This belt pulley bends a robot arm's elbow, and also limits its travel. Heights count from the top of the hub that carries it.

- Hub: 31.96 mm across, its bore 11.9 mm at the top, with two 4 mm dowels on a 23 mm circle, standing 4 mm up. A hollow M8 bolt clamps the pulley with 9 kN. Its 14 mm hexagon head and the hose fitting on it are 23.5 mm tall.
- Belt: HTD 5M, 15 mm wide, lower edge at 5 mm. It drives a flanged 30-tooth pulley, which must turn twice as far. The belt is already in the arm, slack, when this pulley comes in from above.
- Peak torque 12 N m.
- Arm: floor at −2.5 mm, cap at 31 mm, room 136 mm across.
- Stops: two buffers on the floor, 16 mm across and 4.5 mm tall, 40.5 mm from the axis and 150.3° apart. Travel between contacts: 116.2°.
- 300 a year.

Twice the motion at a 30-tooth pulley means 60 teeth here, 94.4 mm over the tips. There is no flange, so the pulley drops through the slack loop; the other pulley's flanges guide the belt.

The pulley is a dish. Bolt head and hose fitting stand on its 6 mm thick centre and end 1.5 mm under the cap; on a web level with the rim they would hit it. Outside the hub the web is 3 mm thick, and 4 mm of rim remains under the grooves.

Through the 6 mm centre the bolt head presses only the inner part of the hub's face, a ring of about 12 to 21 mm. That holds 0.15 × 9000 N × 0.0085 m = 11.5 N m, short of the 12 N m peak; the dowels would catch the pulley, but only after a slip of up to 0.25° in their 0.05 mm play. The bolt must be tightened to 12 kN, which holds 15 N m, before the arm runs. The dowels only locate, and a 2 mm skirt centres the pulley on the hub.

An 8 mm lug underneath meets the buffers. At peak torque it takes 12 / 0.0405 = 296 N, 3 mm from its root: 18 MPa.

6061-T6 keeps the arm light. The pulley is turned, then teeth and lug are milled.

The part in build123d (millimetres):

```python
"""Shoulder pulley. It sits on the inner hub at z = 0. It has no flange, so that it drops through the slack belt."""

import math
from build123d import *

def polar(radius, angles):
    return [(radius * math.cos(math.radians(a)), radius * math.sin(math.radians(a))) for a in angles]


def bolt_circle(diameter, count, start=0):
    return polar(diameter / 2, [start + k * 360 / count for k in range(count)])


DOWEL_PLAY = 0.05
LEAD_IN = 0.4
BEND = 10  # each link's angle from the line of travel
INNER_HUB_D = 32
INNER_HUB_TOP = 800
HUB_DOWEL_ANGLE = 145
HUB_DOWELS = bolt_circle(23, 2, HUB_DOWEL_ANGLE)
LINK = 219
BELT_PITCH = 5
BELT_BACK = 1.17
BELT_LAND = 0.57
GROOVE_R, GROOVE_DEPTH, GROOVE_FLARE, TOOTH_TIP_R = 1.6, 2.2, 10, 0.5  # the pulleys' groove for an HTD 5M tooth of 3.05 x 2.06 with R0.43 roots
SHOULDER_TEETH = 60
ELBOW_TEETH = 30
UPPER_BELT_W = 15
UPPER_BELT_Z = 805
UPPER_IDLER = (125, 31)
ELBOW_FLANGE_Z = UPPER_BELT_Z + UPPER_BELT_W + 0.5
ROLLER_D = 34
SHOULDER_WEB, SHOULDER_SKIRT, SHOULDER_SKIRT_D, SHOULDER_DISH_D = 6, 2, INNER_HUB_D + 6, 82
BOLT_HOLE_D = 8.5
STOP_R, STOP_LUG_D, STOP_LUG_ANGLE = 40.5, 8, 80  # a lug under the shoulder pulley meets buffers on the heads of two screws in the upper arm
DOWN = (Align.CENTER, Align.CENTER, Align.MAX)


def under(points, z=0):
    return [Pos(x, y, z) * Rot(180, 0, 0) for x, y in points]


def drill(places, diameter, depth):
    """Plain holes, and tapped ones at their major diameter."""
    with Locations(*places):
        Cylinder(diameter / 2, depth, align=DOWN, mode=Mode.SUBTRACT)


def pad(sketch, z0, z1, mode=Mode.ADD):
    extrude(Pos(0, 0, z0) * sketch, amount=z1 - z0, dir=(0, 0, 1), mode=mode)


def pocket(sketch, z0, z1):
    pad(sketch, z0, z1, Mode.SUBTRACT)


def discs(diameter, points=((0, 0),)):
    with BuildSketch() as outline:
        with Locations(*points):
            Circle(diameter / 2)
    return outline.sketch


def stepped(start, outside, inside=(), zero=0, edge=LEAD_IN):
    """Half section of a turned piece, from start upward in steps of (diameter, up to), with its corners chamfered. Heights count from zero."""
    def flank(rows):
        heights = [start, *(z for _, z in rows)]
        return [Vector(d / 2, z - zero) for (d, z1), z0 in zip(rows, heights) for z in (z0, z1)]

    ring = flank(outside) + flank(inside or [(0, outside[-1][1])])[::-1]
    points = []
    for before, here, after in zip(ring[-1:] + ring, ring, ring[1:] + ring[:1]):
        a, b = here - before, after - here
        broken = here.X > 0 and a.cross(b).Z > 0 and min(a.length, b.length) > 2.4 * edge > 0
        points += [here - a.normalized() * edge, here + b.normalized() * edge] if broken else [here]
    with BuildSketch(Plane.XZ) as section:
        Polygon(*points, align=None)
    return section.sketch


def turn(*steps, **sizes):
    revolve(stepped(*steps, **sizes), Axis.Z)


def loop(wheels, grow=0):
    """Tangents and arcs, anticlockwise round wheels (x, y, radius); one of negative radius presses from outside."""
    def touch(wheel, way):
        return Vector(wheel[0], wheel[1]) + Vector(math.sin(way), -math.cos(way)) * (wheel[2] + grow)

    pairs = list(zip(wheels, wheels[1:] + wheels[:1]))
    ways = [math.atan2(b[1] - a[1], b[0] - a[0]) + math.asin((a[2] - b[2]) / math.dist(a[:2], b[:2])) for a, b in pairs]
    edges = []
    for (a, b), way, onward in zip(pairs, ways, ways[1:] + ways[:1]):
        sweep_angle = (onward - way) % math.copysign(math.tau, b[2])
        edges.append(Edge.make_line(touch(a, way), touch(b, way)))
        edges.append(Edge.make_three_point_arc(touch(b, way), touch(b, way + sweep_angle / 2), touch(b, onward)))
    return edges


def pitch_radius(teeth):
    return teeth * BELT_PITCH / math.tau


def tip_diameter(teeth):
    return 2 * (pitch_radius(teeth) - BELT_LAND)


IDLER_PITCH_R = ROLLER_D / 2 + BELT_BACK  # the idler that tensions the belt runs on its back
UPPER_WHEELS = [(0, 0, pitch_radius(SHOULDER_TEETH)), (LINK, 0, pitch_radius(ELBOW_TEETH)), (*UPPER_IDLER, -IDLER_PITCH_R)]


def pulley_outline(teeth):
    """Each groove has a round floor, flared flanks and rounded tips; the first lies on x."""
    tip = tip_diameter(teeth) / 2
    with BuildSketch() as form:
        with BuildLine():
            floor = CenterArc((0, 0), GROOVE_R, 90 + GROOVE_FLARE, 180 - 2 * GROOVE_FLARE)
            upper, lower = PolarLine(floor @ 0, GROOVE_DEPTH, GROOVE_FLARE), PolarLine(floor @ 1, GROOVE_DEPTH, -GROOVE_FLARE)
            Line(upper @ 1, lower @ 1)
        make_face()
    with BuildSketch() as outline:
        Circle(tip)
        with PolarLocations(tip - GROOVE_DEPTH + GROOVE_R, teeth):
            add(form.sketch, mode=Mode.SUBTRACT)
        fillet([v for v in outline.vertices() if math.hypot(v.X, v.Y) > tip - 0.01], TOOTH_TIP_R)
    return outline.sketch


def pulley_grooves(teeth, z0, z1, wheels, index, skew):
    """Grooves timed to the belt's teeth on wheel 0 or 1; skew is the link's angle from the pulley's own x."""
    run = loop(wheels)[0]
    start = math.degrees(math.atan2((run @ 0).Y, (run @ 0).X) - index * run.length / pitch_radius(teeth)) + skew
    pocket(discs(2 * pitch_radius(teeth)) - Rot(0, 0, start) * pulley_outline(teeth), z0, z1)


underside, height = SHOULDER_WEB / 2, ELBOW_FLANGE_Z - INNER_HUB_TOP
with BuildPart() as pulley:
    turn(-SHOULDER_SKIRT, [(SHOULDER_SKIRT_D, underside), (tip_diameter(SHOULDER_TEETH), height)], [(INNER_HUB_D, 0), (BOLT_HOLE_D, SHOULDER_WEB), (SHOULDER_DISH_D, height)])
    pad(discs(STOP_LUG_D, polar(STOP_R, [STOP_LUG_ANGLE])), -SHOULDER_SKIRT, underside)
    pulley_grooves(SHOULDER_TEETH, underside, height, UPPER_WHEELS, 0, -BEND)
    drill(under(HUB_DOWELS), 4 + DOWEL_PLAY, SHOULDER_WEB)

result = pulley.part
```
